- Guides the spring-loaded index pin of a dividing head's crank, and carries the handle.
- Datum: the crank arm's outer face; outward is positive.
- Arm: 10 thick, bore 13.5, with an M4 set screw from its edge at -5.
- Pin: piston 8.96 in diameter, from -15 to 1 when seated; behind it a stem, 6.6 in diameter up to 26 and 4.96 beyond. It moves 10 outward, where this part stops the stem's step.
- Spring: 8.6 outside diameter, 35 long when fitted, between the piston and this part.
- Handle: bore 14.5, slides over this part from 13 outward. Its inner floor comes to rest on this part's end at 41.
- A screw head below reaches up to -15.8.
- Side load on the pin: up to 77 N. Hand oil, some chips.
- 1,500 a year.

Everything here is round and on one axis, so the sleeve is turned from free-cutting steel bar.

It is 56 mm long, from -15 to 41. The nose, 12 mm in diameter, stands 5 mm below the arm. It supports the piston close to the plate and still clears the screw head by 0.8 mm. The middle is 13.48 mm, to locate in the arm's 13.5 mm bore. Above it the outside grows to 14.3 mm, and that small shoulder rests on the arm's face and sets the depth. The same 14.3 mm gives the handle 0.2 mm of sliding play.

The 9 mm bore is 51 mm deep: 16 for the piston and 35 for the spring. The last 5 mm closes to a 5.2 mm hole, which backs the spring and guides the stem. Where the set screw presses, the wall is 2.2 mm.

The part in build123d (millimetres):

```python
"""Plunger sleeve. z = 0 is the nose's end, 15 below the arm's outer face; z points outward."""

from build123d import *

SNUG = 0.02
ARM_X = 77
ARM_T = 10
ARM_FACE = ARM_X + ARM_T
SLEEVE_X, SLEEVE_L, SLEEVE_D, SLEEVE_NOSE_D = 72, 56, 14.5, 12
SLEEVE_SEAT_D = 13.5
SLEEVE_WALL = 5
PISTON_D = 9
STEM_D = 5
CUT = Mode.SUBTRACT


def rounds(start, *steps, mode=Mode.ADD):
    """Cylinders along z, end to end; each step is (diameter, where it ends)."""
    for d, end in steps:
        with Locations((0, 0, (start + end) / 2)):
            Cylinder(d / 2, abs(end - start), mode=mode)
        start = end


def rims(piece, *places):
    """The circular edges at each (diameter, z)."""
    return [e for e in piece.edges().filter_by(GeomType.CIRCLE) for d, z in places
            if abs(2 * e.radius - d) < 0.15 and abs(e.arc_center.Z - z) < 0.01]


with BuildPart() as sleeve:
    rounds(0, (SLEEVE_NOSE_D, ARM_X - SLEEVE_X), (SLEEVE_SEAT_D - SNUG, ARM_FACE - SLEEVE_X), (SLEEVE_D - 0.2, SLEEVE_L))
    chamfer(rims(sleeve, (SLEEVE_NOSE_D, 0), (SLEEVE_D - 0.2, SLEEVE_L)), 1)
    rounds(0, (PISTON_D, SLEEVE_L - SLEEVE_WALL), (STEM_D + 0.2, SLEEVE_L), mode=CUT)

result = sleeve.part
```
